- Closes the electronics side of a robot joint, beside people: no screw head may stand out to catch a sleeve.
- Datum: joint axis Z, with the housing's side port toward X.
- Housing: a barrel of 58 mm radius. Its plane rim lies at z = 18 at the back and 62 over the port.
- A foam gasket on the rim is to be squeezed to 2 mm.
- Four posts with M3 threads end at z = 61.1, on radius 49, at 45° and every 90°.
- Screws: M3 x 8 with cap heads, 5.5 mm across and 3 mm high. A sealing ring under each head closes its hole.
- Wires inside arch up to z = 63.
- Dust, splashes and knocks; taken off at service.
- 12,000 a year.

PP takes knocks without cracking and moulds cheaply, and at 12,000 a year the mould is shared widely. The wall is 1.8 mm.

The crown lies at z = 70, which leaves 5 mm over the wires. A 14 mm round leads into it at the back and a tighter one over the port, where the rim is already high.

Over each post the lid dips into a well with a 1.8 mm floor. The floor sits on the post, so the posts and not the gasket set the height, and screws cannot crush the foam. The heads stay below the crown. The wells run out to the side, so they draw with the mould and drain.

At the rim the wall's edge presses on the gasket. A skirt reaches 2 mm down outside the housing, traps the gasket and sheds splashes. A bead there stiffens the edge. The side leans in by 1.6 mm for draft.

CAD program (build123d, mm):

```python
"""Large lid."""

from math import atan, cos, radians, sin
from types import SimpleNamespace
from build123d import *

CLEARANCE = {2: 2.4, 3: 3.4, 4: 4.5, 5: 5.5}
LARGE = SimpleNamespace(
    name="Large", r=58, seam=62.9, band=12, face=68.9,
    rim=(18, 62), flank=20, crotch=3, lid_top=70, lid_round=14,
    post_r=49, posts=(45, 135, 225, 315), lid_post=12, lid_screw=8,
    # size 25 gear
    gear_r=55, ring_r=43, spline_r=31, roller=3.5, cam=(-55, -46), screw=4,
    output_z=-58, gear_z=(-52, -32), plate_z=(-29, -24), deck=7,
    gear_bolt_r=51, gear_bolts=range(0, 360, 30), gear_screw=35, gear_dowel=15,
    flange_bolt_r=36.5, flange_bolts=[11.25 + 22.5 * k for k in range(16)], flange_screw=14, pilot_r=32.5,
    # shaft and sealed 6805 bearings
    bearing=(25, 28.8, 37, 7), front_z=-63, rear_z=-33,
    bore_ring=(39, 1.5, 3.2), shaft_ring=(23.9, 1.2, 2.2),  # groove to DIN 472 and DIN 471, the ring's thickness and its wall
    shaft_bore=18, cam_seat=28, collar=31, rotor_seat=24, brake_seat=22, hub_seat=21, sleeve=(16, 13),
    # motor, board, brake and encoders
    stator_r=38, air_gap_r=23, stack=(-18, 4), end_turn=4.5, lead_r=31, bulkhead=(10, 13),
    board_z=16, board_r=53.5, lead_angle=255, window=(20, 28),
    solenoid_r=25, solenoid_angle=180, washer_r=16, encoder_r=20, reader_angle=90,
    wave_strip=0.7, wave_force=500,  # the brake is set to slip at 200 N m on the joint; gravity asks 104
    # N m: motor without end, gear friction at speed, the gear's limit for mean torque, the controller's peak
    motor_torque=1.3, friction=20, gear_torque=140, peak=150, motor_amps=11,
    plate_r=30, grommet_x=44, grommet=(12, 2.7),  # its hole in the plate, and its free bore for bundles of 3.1 and 3.5
    plug_r=44, plugs=dict(J1=19, J2=33, J3=-19, J4=-33, J5=288, J6=165, J7=80, J8=238, J9=62),
    # free lengths: power and bus behind the shaft's and the port's grommet; the fused outlet; motor, brake and both encoders
    tails=((70, 85), (44, 65)), outlet_tail=72, leads=(62, 31, 37, 110),
)
SMALL = SimpleNamespace(
    name="Small", r=38, seam=46.3, band=7.1, face=53.4,
    rim=(14, 43), flank=14, crotch=4, lid_top=59, lid_round=12,
    post_r=29.5, posts=(60, 180, 300), lid_post=10, lid_screw=6,
    # size 14 gear
    gear_r=35, ring_r=25.5, spline_r=17.5, roller=2.3, cam=(-43, -37), screw=3,
    output_z=-46, gear_z=(-41, -27), plate_z=(-24.5, -21.5), deck=6,
    gear_bolt_r=32, gear_bolts=range(30, 360, 60), gear_screw=25, gear_dowel=0,
    flange_bolt_r=22, flange_bolts=range(0, 360, 45), flange_screw=10, pilot_r=18.5,
    # shaft and sealed 6803 bearings
    bearing=(17, 19.9, 26, 5), front_z=-49, rear_z=-28,
    bore_ring=(27.2, 1.2, 2.2), shaft_ring=(16.2, 1, 1.6),
    shaft_bore=12, cam_seat=19, collar=21, rotor_seat=16.5, brake_seat=15, hub_seat=14, sleeve=(11, 9),
    # motor, board, brake and encoders
    stator_r=25, air_gap_r=15, stack=(-16.5, -4.5), end_turn=3.5, lead_r=21, bulkhead=(0.5, 3),
    board_z=6, board_r=34, lead_angle=240, window=(14, 24),
    solenoid_r=19, solenoid_angle=135, washer_r=11, encoder_r=14, reader_angle=114,
    wave_strip=0.35, wave_force=130,  # the brake is set to slip at 36 N m on the joint
    motor_torque=0.35, friction=5, gear_torque=14, peak=28, motor_amps=2.5,
    plate_r=17, grommet_x=27.5, grommet=(8.5, 1.6),  # for bundles of 1.9 to 2.4
    plug_r=28, plugs=dict(J1=24, J2=44, J3=-24, J4=-44, J5=272, J6=160, J7=104, J8=207, J9=82),
    tails=((60, 70), (48, 65)), outlet_tail=70, leads=(52, 26, 27, 88),
)
LID_WALL, LID_BEAD, LID_PLAY, LID_TAPER, LID_SKIRT, WELL_R = 1.8, 1.8, 0.3, 1.6, 2, 3.4
GASKET_SQUEEZED = 2
LID_PANEL, LID_PANEL_ANGLES, LID_PANEL_Z = 0.7, (138, 162), (16.4, 38)  # the raised panel on the back of a wrist lid
BOARD, BOARD_POST, REAR_PLATE = 1.6, 30, 1.5


def polar(r, angle):
    return r * cos(radians(angle)), r * sin(radians(angle))


def circle_of(r, angles):
    return [polar(r, a) for a in angles]


def broken(corners):
    """An outline in which each corner (r, z, c) is chamfered by c."""
    points = []
    for k, (r, z, *c) in enumerate(corners):
        here = Vector(r, z)
        near = [Vector(corners[k - 1][:2]), Vector(corners[(k + 1) % len(corners)][:2])]
        points += [tuple(here + (n - here).normalized() * c[0])[:2] for n in near] if c else [(r, z)]
    return points


def half_section(corners, plane=Plane.XZ, blends=()):
    """The sketch of a turned piece from its (radius, height) corners; a blend is a corner with its radius."""
    with BuildSketch(plane) as sketch:
        with BuildLine():
            Polyline(*broken(corners), close=True)
        make_face()
        for corner, radius in blends:
            fillet(sketch.vertices().sort_by_distance(corner)[0], radius)
    return sketch.sketch


def holes(points, d, start, end, plane=Plane.XY):
    """Holes along the plane's normal, from one height to another."""
    with Locations(*[plane.location * Pos(x, y, (start + end) / 2) for x, y in points]):
        Cylinder(d / 2, abs(end - start), mode=Mode.SUBTRACT)


def board_top(j):
    return j.board_z + BOARD


def lid_seat(j):
    return board_top(j) + BOARD_POST + REAR_PLATE + j.lid_post


def slant(j, low, high):
    """The plane that is `low` at the back of the barrel and `high` over the port."""
    tilt = atan((high - low) / (2 * j.r))
    return Plane(origin=(0, 0, (low + high) / 2), x_dir=(cos(tilt), 0, sin(tilt)), z_dir=(-sin(tilt), 0, cos(tilt)))


def oval(j, r, low, high):
    """A slanted section that is a circle of radius r when seen along the axis."""
    plane = slant(j, low, high)
    return Wire([Edge.make_ellipse(r / plane.z_dir.Z + 0.001, r, plane)])


def dome(j, wall, lift):
    """The lid's dome from `lift` over the rim, or the room `wall` inside it."""
    low, high = (z + lift for z in j.rim)
    r, top, corner = j.r + LID_PLAY - wall, j.lid_top - wall, j.lid_round - wall
    nose = min(corner, 0.8 * (top - high))
    sections = []
    for angle in range(5, 81, 15):
        drop = 1 - sin(radians(angle)) / sin(radians(80))
        sections.append(oval(j, r - LID_TAPER - corner * (1 - cos(radians(angle))), top - corner * drop, top - nose * drop))
    side, crown = Solid.make_loft([oval(j, r, low, high), sections[0]], ruled=True), Solid.make_loft(sections)
    seam = sections[0].edge().arc_center
    return Solid(Shell([f for f in side.faces() + crown.faces() if f.geom_type != GeomType.PLANE or (f.center() - seam).length > 0.1]))


def collar(j, r0, lift0, r1, lift1):
    return Solid.make_loft([oval(j, r, *(z + lift for z in j.rim)) for r, lift in ((r0, lift0), (r1, lift1))], ruled=True)


def wells(j, r, floor):
    with BuildPart() as cut:
        with BuildSketch(Plane.XY.offset(floor)):
            with Locations(*[Rot(0, 0, a) * Pos(j.post_r + 5, 0) for a in j.posts]):
                SlotCenterToCenter(10, 2 * r)
        extrude(amount=15, taper=-3)
    return cut.part


def lid_outside(j):
    with BuildPart() as outside:
        add(dome(j, 0, 2))
        add(wells(j, WELL_R, lid_seat(j) + LID_WALL), mode=Mode.SUBTRACT)
        add(collar(j, j.r + LID_BEAD, -LID_SKIRT, j.r + LID_BEAD - 0.4, 2.4))
        add(collar(j, j.r + LID_BEAD - 0.4, 2.4, j.r + LID_PLAY + 0.1, 3.8))
        if j is SMALL:
            (start, end), (low, high), r = LID_PANEL_ANGLES, LID_PANEL_Z, j.r + LID_PLAY + LID_PANEL
            panel = half_section([(r - 4, low), (r, low), (r - 1.1, high), (r - 4, high + 1)])
            revolve(Rot(0, 0, start) * panel, Axis.Z, end - start)
    return outside.part


def lid_room(j):
    with BuildPart() as room:
        add(dome(j, LID_WALL, 0))
        add(wells(j, WELL_R + 1.4, lid_seat(j)), mode=Mode.SUBTRACT)
        add(collar(j, j.r + LID_PLAY + 0.1, -LID_SKIRT - 1, j.r + LID_PLAY, GASKET_SQUEEZED / slant(j, *j.rim).z_dir.Z))
    return room.part


j = LARGE

with BuildPart() as lid:
    add(lid_outside(j))
    add(lid_room(j), mode=Mode.SUBTRACT)
    holes(circle_of(j.post_r, j.posts), CLEARANCE[3], lid_seat(j) - 1, j.lid_top)

result = lid.part
```
